Three motor leads drop through a slot in the 4 mm aluminium roof of a drone's motor pod. Something must keep the slot's edge from cutting their insulation as the motor vibrates.

- Slot: 12 x 24 mm, corners 3.5 mm.
- The leads' plug, 8.5 x 19.3 mm, must pass through with the piece in place.
- The motor's base lies flat on the roof's upper face and must not be lifted.
- Under the roof, a speed controller begins 9 mm inboard of the slot's centre. Outboard, the pod's wall curves round at 19.5 mm radius about a point 10 mm inboard of that centre. Two motor screws, fitted later from below, have their 6.7 mm heads flush in the roof's underside, 7.9 mm inboard of that centre and 14.1 mm to either side.
- Fitted from below; damp, with traces of crop chemicals.
- Needed: 960 a year.

Room is the problem: a plug has to pass, and little is left for walls. A sleeve with 1 mm walls gives an opening of 9.7 x 21.7 mm, which clears the plug by 1.2 and 2.4 mm.

The outside is 11.7 x 23.7 mm, so it slips into the slot with 0.3 mm of play and is bonded. A 1 mm flange stops it against the roof's underside. With corners at 4.5 mm radius, concentric with the sleeve's, the flange would pass the pod's curved wall and the screw heads by only about 0.1 mm. That is too little: a sintered face can stand 0.15 mm proud, and the flange then fouls the wall by about 0.06 mm. Its corners therefore have 5.5 mm radius, which leaves about 0.5 mm at the wall and at the heads, and still covers the slot's corners by about 0.4 mm.

The sleeve ends 0.3 mm below the roof's upper face and cannot lift the motor.

PA12 is tough, insulates and resists the chemicals. Sintering it from powder makes such thin walls without a mould, and hundreds fit in one build.

The model, in FreeCAD:

```python
"""Lead bush. Lines the phase leads' slot through the pod's roof; z = 0 under the roof."""

import FreeCAD as App
import Part
from FreeCAD import Vector

POD_ROOF = 4
LEAD_SLOT = (12, 24)
LEAD_CORNER = 3.5
BUSH_WALL = 1
FLANGE_CORNER = 5.5  # clears the pod's curved wall and the motor screws' heads
PRINT_PLAY = 0.3


def rounded_block(grown, corner, top):
    length, width = (size - PRINT_PLAY + 2 * grown for size in LEAD_SLOT)
    block = Part.makeBox(length, width, top + BUSH_WALL, Vector(-length / 2, -width / 2, -BUSH_WALL))
    uprights = [e for e in block.Edges if e.BoundBox.ZLength > BUSH_WALL / 2]
    return block.makeFillet(corner, uprights)


sleeve = rounded_block(0, LEAD_CORNER, POD_ROOF - PRINT_PLAY)
flange = rounded_block(BUSH_WALL, FLANGE_CORNER, 0)
bore = rounded_block(-BUSH_WALL, LEAD_CORNER - BUSH_WALL, POD_ROOF)

result = sleeve.fuse(flange).removeSplitter().cut(bore)
Part.show(result)
```
